The outlet valve of a pump ends in an upright steel stem with a screw in its top. It needs a cover that keeps dirt and drips out of the screw's socket. Service staff take it off by hand to reach the screw and push it back on afterwards.

From the top of the stem downward: the stem is 9 mm in diameter with a 0.5 mm chamfer, and a tube connector crosses it from 6 mm down. The M6 screw stands 1.4 mm above the stem.

There is no load beyond the hand's push and pull. Expect water, alcohols and some acetonitrile as drips, at room temperature. One per pump, 2,000 a year.

A rubber cap holds by its own stretch, so it needs no thread or clip. EPDM suits water and alcohols; acetonitrile drips are brief.

The mouth is 8.6 mm wide and 4 mm deep. On the 9 mm stem it stretches by about 5 %, enough to grip, and it stops 2 mm above the connector. Above that the hollow narrows to 7 mm. The step rests on the stem's top and sets the depth, and the M6 screw has room to stand proud.

The outside tapers from 11.4 to 10.2 mm over 11 mm, which helps it leave the mould. The wall is 1.4 mm at the mouth, thin enough to stretch by hand, and the top is 1.5 mm thick.

The model, in CadQuery:

```python
"""Valve cap. z = 0 is its mouth and z points up; the stem's top is at z = 4."""

from math import radians, tan
import cadquery as cq

DRAFT = 1

result = (
    cq.Workplane("XZ")
    .moveTo(8.6 / 2, 0)
    .lineTo(11.4 / 2, 0)
    .lineTo(10.2 / 2, 11)
    .lineTo(0, 11)
    .lineTo(0, 4 + 5.5)
    .lineTo(7 / 2 - 5.5 * tan(radians(DRAFT)), 4 + 5.5)
    .lineTo(7 / 2, 4)
    .lineTo(8.6 / 2 - 4 * tan(radians(0.5)), 4)
    .close()
    .revolve(360, (0, 0, 0), (0, 1, 0))
)
```
